Torque leaves a gearbox on a keyed shaft and has to reach the wheel around it; this part makes the connection and closes the hub. Positions are along the axle, from the middle of the tyre, minus being outward.

The shaft is 20 mm in diameter and ends at -49. Its key, 6 × 6 × 22, lies from -47.5 to -25.5 and stands 2.5 mm proud. The wheel's rim has its face at -25, a bore of 89.98 mm and eight M5 threads on a 112 mm circle; its outside is 134 mm. In that bore a bearing's outer ring ends at -17. A fixed spindle reaches out to -24, with a circlip whose lugs stand 41 mm from the axis; neither may be touched.

Torque is 28 N m all day and 80 at peak, in both directions. Bearings carry the wheel's weight. Dust and knocks. 120 a year.

The key decides the length. At 80 N m it pushes with 8 kN on a face 2.5 mm high and 16 mm long between its round ends. That is 200 MPa, so the cap is C45. A 38 mm boss runs from the disc out to -49, which gives a 24 mm bore and covers the whole key.

The disc is 128 mm across and 6 mm thick, with eight 5.5 mm holes. The peak torque puts 80 / 0.056 / 8 = 180 N on each screw, which clamping friction carries.

A thin spigot, 89.9 mm outside, centres the cap in the rim. It ends 0.1 mm short of the bearing, so the screws pull the disc down on the rim's face and don't squeeze the bearing. Inside, it is bored to 85 mm and clears the circlip.

The cap is turned from bar in two chuckings, drilled, and its 6 mm keyway is broached right through.

CAD program (build123d, mm):

```python
"""Hub cap."""

import math
from build123d import *

CLEAR = {3: 3.4, 4: 4.5, 5: 5.5, 6: 6.6, 8: 9, 10: 11}
LEAD_IN = 0.5
SLIP = 0.04
PRESS = 0.02
WHEEL_W = 50
HUB_BEARING, BEARING_GAP = (70, 90, 10), 14  # ball bearing 61814
BEARING_END = BEARING_GAP / 2 + HUB_BEARING[2]
BOX_SHAFT = 20
RIM_LIP, CAP_PCD = 85, 112
CAP_D, CAP_T, CAP_BOSS, CAP_END, CAP_PLAY = 128, 6, 38, -49, 0.1
ADD, CUT = Mode.ADD, Mode.SUBTRACT
UP = (Align.CENTER, Align.CENTER, Align.MIN)


def polar(radius, angles):
    return [(radius * math.cos(math.radians(a)), radius * math.sin(math.radians(a))) for a in angles]


CAP_SCREWS = polar(CAP_PCD / 2, range(0, 360, 45))


def rod(d, low, high, places=((0, 0),), mode=ADD):
    with Locations(*[(x, y, low) for x, y in places]):
        Cylinder(d / 2, high - low, align=UP, mode=mode)


def slab(xs, ys, zs, mode=ADD):
    with Locations((min(xs), min(ys), min(zs))):
        Box(*(abs(b - a) for a, b in (xs, ys, zs)), align=Align.MIN, mode=mode)


def chamfered(corners):
    """The (radius, z) points of a round piece, from (diameter, z) corners; a third size chamfers that corner."""
    points = []
    for k, (d, z, *bevel) in enumerate(corners):
        here = Vector(d / 2, z)
        sides = [Vector(c[0] / 2, c[1]) for c in (corners[k - 1], corners[(k + 1) % len(corners)])]
        points += [here + (s - here).normalized() * bevel[0] for s in sides] if bevel else [here]
    return points


def section(corners):
    with BuildSketch(Plane.XZ) as half:
        with BuildLine():
            Polyline(*chamfered(corners), close=True)
        make_face()
    return half.sketch


def keyway(bore, width, depth, low, high):
    """A DIN 6885 keyway on +x."""
    slab((0, bore / 2 + depth), (-width / 2, width / 2), (low, high), CUT)


CAP_KEYWAY = (6, 2.8)
RIM_SEAT = HUB_BEARING[1] - PRESS
CAP_FACE = -WHEEL_W / 2 - CAP_T
HUB_CAP = [(BOX_SHAFT + SLIP / 2, CAP_END), (CAP_BOSS, CAP_END, 1), (CAP_BOSS, CAP_FACE), (CAP_D, CAP_FACE, 1), (CAP_D, -WHEEL_W / 2, 0.3), (RIM_SEAT - 2 * SLIP, -WHEEL_W / 2),
           (RIM_SEAT - 2 * SLIP, -BEARING_END - CAP_PLAY, LEAD_IN), (RIM_LIP, -BEARING_END - CAP_PLAY), (RIM_LIP, -WHEEL_W / 2), (BOX_SHAFT + SLIP / 2, -WHEEL_W / 2, LEAD_IN)]

with BuildPart() as cap:
    revolve(section(HUB_CAP), Axis.Z)
    rod(CLEAR[5], CAP_FACE, -WHEEL_W / 2, CAP_SCREWS, CUT)
    keyway(BOX_SHAFT, *CAP_KEYWAY, CAP_END, -WHEEL_W / 2)

result = cap.part
```
